Each arm of a delta printer turns on an 8 mm shaft between two hanging supports; design one support. Datum: shaft axis and the arm's middle plane, mm.
- A 4 mm deck lies overhead, its underside 72 above the axis. An M5 × 16 screw comes down through it above the axis, 42 out, with 3 mm pins 10 to either side, across the shaft, reaching 6 below the deck.
- A 608 bearing (8 × 22 × 7) sits from 40 to 47 out. In one support of each pair it lies between two 0.5 shims; in the other it floats by as much.
- A cover 40 across, with a 0.45 spigot, closes the outside at 48, on two M3 screws 14 either side of the axis, level with it.
- Rods swing past up to 28 from the middle plane.
- Bearing load 70 N in any direction across the shaft. Bearing position within 0.05.
- 1,200 a year.

Bearing position decides the process: seat and profile are milled in one set-up from 6061, and the foot is drilled last. A bent sheet bracket wouldn't hold 0.05 mm over 72 mm.

The plate is 12 mm thick, from 36 to 48 mm out, which leaves 8 mm to the rods. The seat is 22 mm H7 and 8.5 mm deep: 7 for the bearing, 1 for two shims, and 0.5 for the cover's spigot. Behind it a 3.5 mm lip with an 18 mm bore backs the outer ring and clears the inner one.

Round the seat the outline is 40 mm across, like the cover. The leg above is 30 mm wide, joined with 6.5 mm fillets. A side load of 70 N × 72 mm on 30 × 12 mm gives 2.8 MPa and bends the leg by 0.005 mm, so strength and stiffness are ample.

The foot has an M5 thread 13.5 mm deep and two blind pin holes 7 mm deep. The pins set its place, and the screw only clamps.

The part in CadQuery (millimetres):

```python
"""Shoulder bracket. Its origin is on the shaft axis in the plate's inner face, 36 out from the arm's middle plane; z points outward and y up to the deck."""

from math import radians, sqrt, tan
import cadquery as cq

DECK_Z = 540
SHOULDER_Z = 468
B608 = (8, 22, 7, 12.5)
BRACKET_T = 12
BRACKET_W = 30
CAP_D = 40
CAP_BORE = 18
CAP_SCREW_R = 14
BRACKET_H, BRACKET_DOWEL, SEAT_DEEP = DECK_Z - SHOULDER_Z, 10, 8.5
PITCH = {3: 0.5, 4: 0.7, 5: 0.8, 6: 1, 8: 1}
LEAD = 0.4  # lead-in chamfer at the seat's mouth
BOTH = (-1, 1)


def revolved(*points):
    """An outline of (radius, z) revolved about z."""
    return cq.Workplane("XZ").polyline(points).close().revolve(360, (0, 0, 0), (0, 1, 0))


def drilled_depth(size, depth):
    return depth + 3 * PITCH[size]


def tapped_hole(size, depth):
    """A blind tapped hole from z = 0 downward, with the core drill's run-out and point."""
    core, deep = (size - PITCH[size]) / 2, drilled_depth(size, depth)
    return revolved((0, 0), (size / 2, 0), (size / 2, -depth), (core, -depth), (core, -deep), (0, -deep - core / tan(radians(59))))


def blind_hole(d, depth):
    return revolved((0, 0), (d / 2, 0), (d / 2, -depth), (0, -depth - d / 2 / tan(radians(59))))


def placed(tool, plane, points):
    """Copies of a tool at points of a plane."""
    return cq.Workplane(plane).pushPoints(points).eachpoint(lambda loc: tool.val().moved(loc), True)


BRACKET_TAP = 13.5
CAP_TAP = 6
DOWEL_DEEP = 7


def bracket_plate():
    half = BRACKET_W / 2
    neck = sqrt((CAP_D / 2) ** 2 - half ** 2)  # height at which the arm leaves the round end
    return (
        cq.Workplane("XY")
        .moveTo(-half, BRACKET_H)
        .lineTo(-half, neck)
        .threePointArc((0, -CAP_D / 2), (half, neck))
        .lineTo(half, BRACKET_H)
        .close()
        .extrude(BRACKET_T)
        .edges("|Z").edges("<Y")
        .fillet(6.5)
    )


seat = B608[1] / 2  # seat of a 608 bearing
bore = revolved((0, 0), (CAP_BORE / 2, 0), (CAP_BORE / 2, BRACKET_T - SEAT_DEEP), (seat, BRACKET_T - SEAT_DEEP), (seat, BRACKET_T - LEAD), (seat + LEAD, BRACKET_T), (0, BRACKET_T))
screw, cap_hole, pin = tapped_hole(5, BRACKET_TAP), tapped_hole(3, CAP_TAP), blind_hole(3, DOWEL_DEEP)
outer_face = cq.Plane(origin=(0, 0, BRACKET_T), xDir=(1, 0, 0), normal=(0, 0, 1))
top_face = cq.Plane(origin=(0, BRACKET_H, BRACKET_T / 2), xDir=(1, 0, 0), normal=(0, 1, 0))

result = (
    bracket_plate()
    .cut(bore)
    .cut(placed(cap_hole, outer_face, [(s * CAP_SCREW_R, 0) for s in BOTH]))
    .cut(placed(screw, top_face, [(0, 0)]))
    .cut(placed(pin, top_face, [(s * BRACKET_DOWEL, 0) for s in BOTH]))
)
```
